The outer half of a sterile air filter closes over a porous membrane, 25 mm across and 0.2 mm thick, and offers a female luer lock to ISO 80369-7. From the membrane's mid-plane, the lower half has a 25.3 mm recess whose rim ends 0.8 mm up, and a flat seat under the membrane's edge outside 21 mm diameter. No air may creep round the edge, and the membrane must be backed when 0.3 bar pushes it upward. A plastic ring with a 23.5 mm eye is afterwards moulded round both halves, over rims 27.6 mm across that end 1.8 mm above the plane. We need 20,000 a year, irradiated and used once.

Sealing the edge decides this piece. A bead 0.3 mm wide on a 23 mm circle reaches 0.02 mm past the mid-plane and crushes the 0.2 mm disc to 0.08 mm, closing its pores. That nip must not depend on moulding pressure, so a shoulder lands on the lower half's rim first. Bead and shoulder are cut in one mould core to keep their distance true.

A 25.1 mm spigot centres the piece in the recess with 0.1 mm all round. Its ribs stand 0.1 mm clear of the disc and catch it only when air pushes up. Channels 1.2 mm wide between them lead the air to the middle. There a round pocket and one more ring channel would leave a circle 6.6 mm across without ribs, and the disc wouldn't be backed as asked. So the face is solid round the socket: only the socket's 3.8 mm and the cross channels stay open, and these still lead the air in.

The luer socket is 4.3 mm at the mouth with 6% taper. Two ears 7.78 mm across form the lock, and mould slides free their undersides. PP lets the outer ring fuse to the rim. It must be a radiation-stabilised grade, as plain PP turns brittle when irradiated.

The part in FreeCAD (millimetres):

```python
"""Filter top."""

import math
import FreeCAD as App
import Part
from FreeCAD import Vector

DRAFT, PLAY = 0.6, 0.2
FILTER_EYE = 23.5
LUER_TAPER = 0.06
LUER_MOUTH = 4.3
LOCK_D, LOCK_Z, EAR_D, EAR_W, EAR_T = 6.4, 8.5, 7.78, 3.2, 1.1  # ISO 80369-7 female luer lock
HALF_D = 27.6
HALF_T = 1.8
DISC_T = 0.2
SEAT_D = 25.3
JOINT_Z, RIB_Z = 0.8, 0.2  # the top is centred in the seat and lands on the base's rim, its ribs clear of the disc
NIP_D, NIP_W, NIP = 23, 0.3, 0.12  # a bead on the top crushes the porous disc's edge shut
CHANNELS, CHANNEL_W, CHANNEL_H, CHANNEL_PITCH = 5, 1.2, 0.6, 1.8
SLOPE = math.tan(math.radians(DRAFT))


def revolved(*points):
    """An outline of (radius, z) or (radius, z, corner radius), revolved about Z."""
    outline = [Vector(p[0], 0, p[1]) for p in points]
    edges, last = [], outline[0]
    for i in range(1, len(points)):
        point = outline[i]
        if len(points[i]) == 3:
            corner = points[i][2]
            back = (outline[i - 1] - point).normalize()
            ahead = (outline[(i + 1) % len(points)] - point).normalize()
            half = back.getAngle(ahead) / 2
            start = point + back * (corner / math.tan(half))
            end = point + ahead * (corner / math.tan(half))
            middle = point + (back + ahead).normalize() * (corner / math.sin(half) - corner)
            edges += [Part.LineSegment(last, start).toShape(), Part.Arc(start, middle, end).toShape()]
            last = end
        else:
            edges.append(Part.LineSegment(last, point).toShape())
            last = point
    edges.append(Part.LineSegment(last, outline[0]).toShape())
    return Part.Face(Part.Wire(edges)).revolve(Vector(0, 0, 0), Vector(0, 0, 1), 360)


def channels(z):
    """Ring and cross channels beside the membrane; the ribs between them carry it."""
    base = Vector(0, 0, z)
    room = []
    for k in range(CHANNELS, 1, -1):  # no ring at k = 1: the face round the socket backs the membrane
        outer = Part.makeCylinder((k + 0.5) * CHANNEL_PITCH + CHANNEL_W / 2, CHANNEL_H, base)
        inner = Part.makeCylinder((k + 0.5) * CHANNEL_PITCH - CHANNEL_W / 2, CHANNEL_H, base)
        room.append(outer.cut(inner))
    length = (2 * CHANNELS + 1) * CHANNEL_PITCH
    room.append(Part.makeBox(length, CHANNEL_W, CHANNEL_H, Vector(-length / 2, -CHANNEL_W / 2, z)))
    room.append(Part.makeBox(CHANNEL_W, length, CHANNEL_H, Vector(-CHANNEL_W / 2, -length / 2, z)))
    return room[0].multiFuse(room[1:]).removeSplitter()


spigot, nip = (SEAT_D - PLAY) / 2, DISC_T / 2 - NIP
bead = [(NIP_D / 2 - NIP_W, RIB_Z), ((NIP_D - NIP_W) / 2, nip), ((NIP_D + NIP_W) / 2, nip), (NIP_D / 2 + NIP_W, RIB_Z)]
top = revolved(((LUER_MOUTH - LUER_TAPER * (LOCK_Z - RIB_Z)) / 2, RIB_Z), *bead, (spigot, RIB_Z), (spigot, JOINT_Z), (HALF_D / 2, JOINT_Z),
               (HALF_D / 2, HALF_T), (FILTER_EYE / 2 - 1, HALF_T), (LOCK_D / 2, HALF_T + 0.3, 0.5),
               (LOCK_D / 2 - LOCK_Z * SLOPE, LOCK_Z), (LUER_MOUTH / 2, LOCK_Z))

ear_base = Vector(0, 0, LOCK_Z - EAR_T)
ears = Part.makeCylinder(EAR_D / 2, EAR_T, ear_base)
ears = ears.rotated(Vector(0, 0, 0), Vector(0, 0, 1), 90)  # keeps the seam off the ears
ears = ears.common(Part.makeBox(EAR_D + 1, EAR_W, EAR_T, ear_base - Vector((EAR_D + 1) / 2, EAR_W / 2, 0)))
ears = ears.cut(Part.makeCylinder(LOCK_D / 2 - 0.3, EAR_T, ear_base))

top = top.fuse(ears).removeSplitter()
top = top.cut(channels(RIB_Z)).removeSplitter()

result = top
Part.show(result)
```
